- Job: the last piece of a survey drone's body. It closes the body's tail and holds the tail boom.
- Datum: boom axis at the front joint face; distances in mm.
- Body ahead: its end is 103 wide, from 47 below to 35 above the axis, corner radius 31. Its rim there is 2 wide, and a 16.2 bore in it holds the boom. Two 2 mm pins, 10 long and half in each piece, stand 47.5 either side, 6 below the axis.
- Boom: 16 mm carbon tube that starts 56 ahead of the datum and runs aft. An M3 thread inside it, 22 aft, faces up; its top is 6.5 above the axis. Leads fill the boom below the axis.
- Loads: 30 N upward on the boom, 292 aft, in a bad landing.
- Room: a slot in the boom starts 118 aft and must stay open. A propeller sweeps 59 above the axis.
- Outdoors, dusty, up to 35 °C. 60 a year.

The boom is a lever, so the length of its grip matters most. I make the piece 66 mm long, which gives 122 mm of grip with the body ahead. With the boom's front end bearing, the mouth carries 30 N × 348/122 = 86 N. But the screw holds the boom off the bottom of its bore, and while it does, only the 44 mm from screw to mouth count: the mouth carries 30 N × 270/44 = 184 N, and the screw 154 N. A 3 mm end wall, less its 0.5 mm chamfer, takes the 184 N at 184/(16 × 2.5) = 4.6 MPa, even without help from the sleeve.

Sixty tapered, hollow pieces with inner webs suit sintered PA12, which needs no mould. The skin is 1 mm and fairs down to 34 × 32 mm. Inside, a sleeve with a 16.2 mm bore hangs on four webs; the lowest is 1.6 mm thick, the others 0.8 mm. A 5.4 mm wide flange gives the front joint its bonding face, with a boss for each pin; the glue holds over the 2 mm width of the rim ahead.

One M3 × 20 screw stands in a column over the thread. Its seat is 22 mm above the axis, so its tip stops 2 mm above the axis, clear of the leads. It pins the boom and draws it tight against the sleeve, and the boom still comes off for repair.

The part in FreeCAD (millimetres):

```python
"""Boom socket.

x runs to the drone's left, y aft from its nose tip and z up from the ground; the brief's datum is at y = 650, z = 110.
"""

import math

import FreeCAD as App
import Part
from FreeCAD import Vector

WALL = 0.8  # sintered nylon
SEAM_WALL = 1.0
SLIDE = 0.2  # on diameter, round rods and tubes
LEAD_IN = 0.5  # chamfer of a rod's end and of the mouth of its bore
BELLY, ROOF, POD_HALF, SHOULDER = 30, 160, 80, 35  # the full body's underside, top, half width and corner radius
CREASE = 558
REAR_SEAM = 592
AFT_SEAM = 650
POD_END = 716
FULL = (2 * POD_HALF, BELLY, ROOF, SHOULDER)
CONE_ROWS = [(CREASE, *FULL), (REAR_SEAM, 142, 40, 155, 35), (AFT_SEAM, 103, 63, 145, 31), (694, 61, 83, 133, 22), (POD_END, 34, 94, 126, 15)]
FLANGE_W = 5
FLANGE_T = 1.2
SEAM_PIN_D = 2
SEAM_PIN_L = 10
BOOM_Z = 110
BOOM_D = 16
SLEEVE_D = 18.4
BOOM_SCREWS = [(672, 20, 9), (929, 16, 6.2), (1138, 16, 6.2)]  # y, length, diameter of the recess
BOOM_SCREW_TIP = 2
M3_CLOSE = 3.2
POD_WEBS = [(-45, WALL), (45, WALL), (180, 2 * WALL)]  # hold the boom in the pod: angle from upright and thickness
UP = Vector(0, 0, 1)
DOWN = Vector(0, 0, -1)
AFT = Vector(0, 1, 0)
FORE = Vector(0, -1, 0)


def peg(point, way, d, length):
    """A cylinder that starts at the point."""
    return Part.makeCylinder(d / 2, length, point, way)


def lead_in(point, way, d, size=LEAD_IN):
    """The chamfer of the mouth of a bore that starts at the point."""
    return Part.makeCone(d / 2 + 2 * size, d / 2 - size, 3 * size, point - way * size, way)


def diamond(x, y, half, z):
    """A square on its corner."""
    corners = [(x - half, y), (x, y - half), (x + half, y), (x, y + half), (x - half, y)]
    return Part.Face(Part.makePolygon([Vector(u, v, z) for u, v in corners]))


def eased(rows, y):
    """The row at y, on curves that pass through the given rows and never overshoot them."""
    rates = [[(v - u) / (b[0] - a[0]) for u, v in zip(a, b)] for a, b in zip(rows, rows[1:])]
    slopes = [rates[0], *([2 * p * q / (p + q) if p * q > 0 else 0 for p, q in zip(a, b)] for a, b in zip(rates, rates[1:])), rates[-1]]
    k = max(i for i in range(len(rows) - 1) if rows[i][0] <= y)
    step = rows[k + 1][0] - rows[k][0]
    t = (y - rows[k][0]) / step
    return [(1 + 2 * t) * (1 - t) ** 2 * a + t * (1 - t) ** 2 * step * p + t * t * (3 - 2 * t) * b + t * t * (t - 1) * step * q
            for a, b, p, q in zip(rows[k], rows[k + 1], slopes[k], slopes[k + 1])]


def pod_row(y):
    return eased(CONE_ROWS, y)[1:] if y > CREASE else FULL


def pod_section(y, inset=0, like=None):
    """The section at y; an inset is measured square to the skin where that is steepest."""
    station = y if like is None else like
    width, bottom, top, radius = pod_row(station)
    if station > CREASE:
        ahead = pod_row(station + 1)
        inset *= math.hypot(1, max(abs(ahead[0] - width) / 2, abs(ahead[1] - bottom), abs(ahead[2] - top)))
    x, low, high, r = width / 2 - inset, bottom + inset, top - inset, radius - inset
    d = r * (1 - math.sqrt(0.5))  # from a corner's sides to the middle of its arc

    def at(u, v):
        return Vector(u, y, v)

    outline = [
        Part.LineSegment(at(r - x, low), at(x - r, low)),
        Part.Arc(at(x - r, low), at(x - d, low + d), at(x, low + r)),
        Part.LineSegment(at(x, low + r), at(x, high - r)),
        Part.Arc(at(x, high - r), at(x - d, high - d), at(x - r, high)),
        Part.LineSegment(at(x - r, high), at(r - x, high)),
        Part.Arc(at(r - x, high), at(d - x, high - d), at(-x, high - r)),
        Part.LineSegment(at(-x, high - r), at(-x, low + r)),
        Part.Arc(at(-x, low + r), at(d - x, low + d), at(r - x, low)),
    ]
    return Part.Wire([curve.toShape() for curve in outline])


def pod_body(front, back, inset=0):
    """The pod between two stations, solid."""
    sections = [pod_section(CREASE + (POD_END - CREASE) * k / 10, inset) for k in range(11)]
    body = Part.makeLoft(sections, True, False, False, 8)
    return body.common(Part.makeBox(4 * POD_HALF, back - front, 2 * ROOF, Vector(-2 * POD_HALF, front, 0)))


def seam_pins(y):
    width, bottom, top, _ = pod_row(y)
    return [Vector(side * (width / 2 - 4), y, (bottom + top) / 2) for side in (1, -1)]


def boom_sleeve(front, back, webs):
    """The boom's sleeve, and the webs that hold it."""
    parts = [peg(Vector(0, front, BOOM_Z), AFT, SLEEVE_D, back - front)]
    for angle, thickness in webs:
        web = Part.makeBox(thickness, back - front, 2 * POD_HALF, Vector(-thickness / 2, front, BOOM_Z))
        parts.append(web.rotated(Vector(0, 0, BOOM_Z), AFT, angle))
    return parts


def boom_screw_seat(length):
    """The screw's tip ends inside the boom, clear of the leads."""
    return BOOM_Z + BOOM_SCREW_TIP + length


def boom_screw_column(y, _, recess):
    return diamond(0, y, recess / 2 + 3.5, BOOM_Z).extrude(UP * (ROOF - BOOM_Z))


def boom_screw_holes(y, length, recess):
    """A sunk screw that pins the boom and draws it tight against its sleeve; without it the boom slides out."""
    seat = Vector(0, y, boom_screw_seat(length))
    return [peg(seat, UP, recess, 30), peg(seat, DOWN, M3_CLOSE, length)]


room = pod_body(AFT_SEAM + FLANGE_T, POD_END - 3, SEAM_WALL)
opening = Part.Face(pod_section(AFT_SEAM - 1, FLANGE_W, like=AFT_SEAM)).extrude(AFT * (FLANGE_T + 2))
room = room.fuse(opening).removeSplitter()
for part in boom_sleeve(AFT_SEAM - 2, POD_END, [(0, WALL), *POD_WEBS]):
    room = room.cut(part)
room = room.cut(boom_screw_column(*BOOM_SCREWS[0]))
for pin in seam_pins(AFT_SEAM):
    room = room.cut(peg(pin - AFT * 2, AFT, 6, SEAM_PIN_L / 2 + 4))

socket = pod_body(AFT_SEAM, POD_END).cut(room)
bores = [
    peg(Vector(0, AFT_SEAM, BOOM_Z), AFT, BOOM_D + SLIDE, 100),
    lead_in(Vector(0, POD_END, BOOM_Z), FORE, BOOM_D + SLIDE),
    *boom_screw_holes(*BOOM_SCREWS[0]),
]
for pin in seam_pins(AFT_SEAM):
    bores.append(peg(pin, AFT, SEAM_PIN_D + SLIDE, SEAM_PIN_L / 2 + 0.5))
    bores.append(lead_in(pin, AFT, SEAM_PIN_D + SLIDE))
for bore in bores:
    socket = socket.cut(bore)

result = socket.removeSplitter()
Part.show(result)
```
